- Job: one of two upright supports that hold a robot arm's sloping mounting plate above a cart's frame.
- Below: the top face of a 30 mm square tube rail with 4 mm corner radii. Datum is the rail's rear end, at its top.
- Above: the plate's flat underside, sloping 35° down to the rear. Its high edge is 154.7 mm forward of the datum and 135.8 mm up; its low edge is 20.4 mm forward and 41.7 mm up.
- Sideways, the plate ends 2 mm inboard of the rail's centre line.
- Load on the worse one: 0.9 kN downward, or 149 N m fore and aft.
- Needed: 240 a year, in a dry cabinet.

A flat plate on edge is stiffest in the direction in which the arm rocks. I cut it from 6 mm S235 by laser, with no bends or holes, and weld it to the rail and the mounting plate.

The sloping edge is 164 mm long and follows the plate's underside from edge to edge. The foot is 156 mm long, running 10 mm past the high edge and 12 mm past the low one. At the foot, 149 N m on a section modulus of 6 x 156² / 6 = 24,300 mm³ gives 6 MPa.

Sideways there is little room. The rail's flat begins 4 mm from its inner side, and the mounting plate ends 9 mm further out. Six millimetres fits between them and leaves a 3 mm ledge under the plate for the outer weld.

The model, in build123d:

```python
"""Gusset, drawn lying flat: X runs to the rear, Y up from the rail's top. The rail's rear end is at X = 149.5."""

from build123d import *

RIDGE_Z = 1105
RIDGE_REAR = 2
REAR_SLOPE = 35
REAR_POST_TOP = 945
MOUNT_L = 164
MOUNT_T = 12
GUSSET_T = 6
ARM_DOWN = 90
FOOT_T = 12
REAR_ROOF = Pos(0, RIDGE_REAR, RIDGE_Z) * Rot(-REAR_SLOPE, 0, 0)
MOUNT = REAR_ROOF * Pos(0, ARM_DOWN, -FOOT_T - MOUNT_T)

high, low = ((MOUNT * Pos(0, side * MOUNT_L / 2, 0)).position for side in (-1, 1))
with BuildPart() as gusset:
    with BuildSketch():
        Polygon((high.Y - 10, 0), (low.Y + 12, 0), (low.Y, low.Z - REAR_POST_TOP), (high.Y, high.Z - REAR_POST_TOP), align=None)
    extrude(amount=GUSSET_T)

result = gusset.part
```
